- Sits on the motor shaft of a micro servo and drives the first wheel of the gear train.
- Shaft: 1.0 mm steel, ending 2.5 mm above the motor's face. A motor boss 0.7 mm high surrounds it.
- Wheel: 31 teeth, module 0.3, 20°, shift −0.5, 5.7 mm away, from 1.4 to 2.4 mm above the motor's face.
- It runs inside a fixed hood, 4.05 mm across and open toward the wheel, whose roof is 2.7 mm above that face.
- The reduction wanted is about 4.4:1.
- About 12,900 rpm on 4.8 V; 2.7 N·mm at stall on the highest voltage.
- 20,000 a year, fitted before the motor goes into the case.

Seven teeth against 31 give 4.43:1, and their standard centres are the 5.7 mm asked for. So few teeth would be badly undercut, hence a profile shift of +0.5, which the wheel's −0.5 balances.

The root circle is 1.65 mm. With a 0.985 mm bore, 0.33 mm of metal is left, so the press on the shaft is kept to 0.015 mm.

Tooth force is about 2.7 / 1.05 = 2.6 N, which brass carries. It is turned from bar, reamed and hobbed along its full length. At 1.5 mm long it overlaps the 1.0 mm wheel at both faces, so its height on the shaft may be 0.1 mm out, and it still clears the boss and the roof. A countersink at the lower end leads the shaft in.

The part in FreeCAD (millimetres):

```python
"""Motor pinion. Z = 0 is its lower end, which sits 1.0 mm above the motor's face; +Z points away from the motor."""

import FreeCAD as App
import Part
from FreeCAD import Vector
from math import acos, cos, degrees, pi, radians, sin, tan

MODULE = 0.3
PRESSURE_ANGLE = 20
BACKLASH = 0.01  # taken off the thickness of this pinion's teeth
MOTOR_PINION = (7, 0.5, 2.9)  # teeth, shift, tip
MOTOR_PRESS = 0.015
BREAK = 0.1
MOTOR_SHAFT_D = 1
MOTOR_PINION_LONG = 1.5
MOTOR_PINION_BORE = MOTOR_SHAFT_D - MOTOR_PRESS


def toothed(teeth, shift, tip, backlash=BACKLASH):
    """The outline of an involute gear with a tooth on +X."""
    angle = radians(PRESSURE_ANGLE)
    pitch = MODULE * teeth / 2
    base, root, tip = pitch * cos(angle), pitch + MODULE * (shift - 1.25), tip / 2
    thick = MODULE * (pi / 2 + 2 * shift * tan(angle)) - backlash

    def half(r):
        roll = acos(min(base / r, 1))
        return thick / (2 * pitch) + tan(angle) - angle - tan(roll) + roll

    def spot(r, turn):
        return Vector(r * cos(turn), r * sin(turn), 0)

    foot = max(base, root)
    radii = [foot + (tip - foot) * share for share in (0, 0.15, 0.4, 0.7, 1)]
    step = 2 * pi / teeth

    def flank(side):
        curve = Part.BSplineCurve()
        curve.interpolate([spot(r, side * half(r)) for r in radii])
        return curve.toShape()

    def radial(side):
        return Part.LineSegment(spot(root, side * half(foot)), spot(foot, side * half(foot))).toShape()

    crest = Part.Arc(spot(tip, -half(tip)), spot(tip, 0), spot(tip, half(tip))).toShape()
    gap = Part.Arc(spot(root, half(foot)), spot(root, step / 2), spot(root, step - half(foot))).toShape()
    tooth = [flank(-1), crest, flank(1)]
    if root < foot:
        tooth = [radial(-1)] + tooth + [radial(1)]
    tooth = tooth + [gap]
    edges = [edge.rotated(Vector(0, 0, 0), Vector(0, 0, 1), degrees(k * step)) for k in range(teeth) for edge in tooth]
    return Part.Face(Part.Wire(edges))


part = toothed(*MOTOR_PINION).extrude(Vector(0, 0, MOTOR_PINION_LONG))
part = part.cut(Part.makeCylinder(MOTOR_PINION_BORE / 2, MOTOR_PINION_LONG))
sink = (MOTOR_PINION_BORE + BREAK) / 2
part = part.cut(Part.makeCone(sink, 0, sink))

result = part
Part.show(result)
```
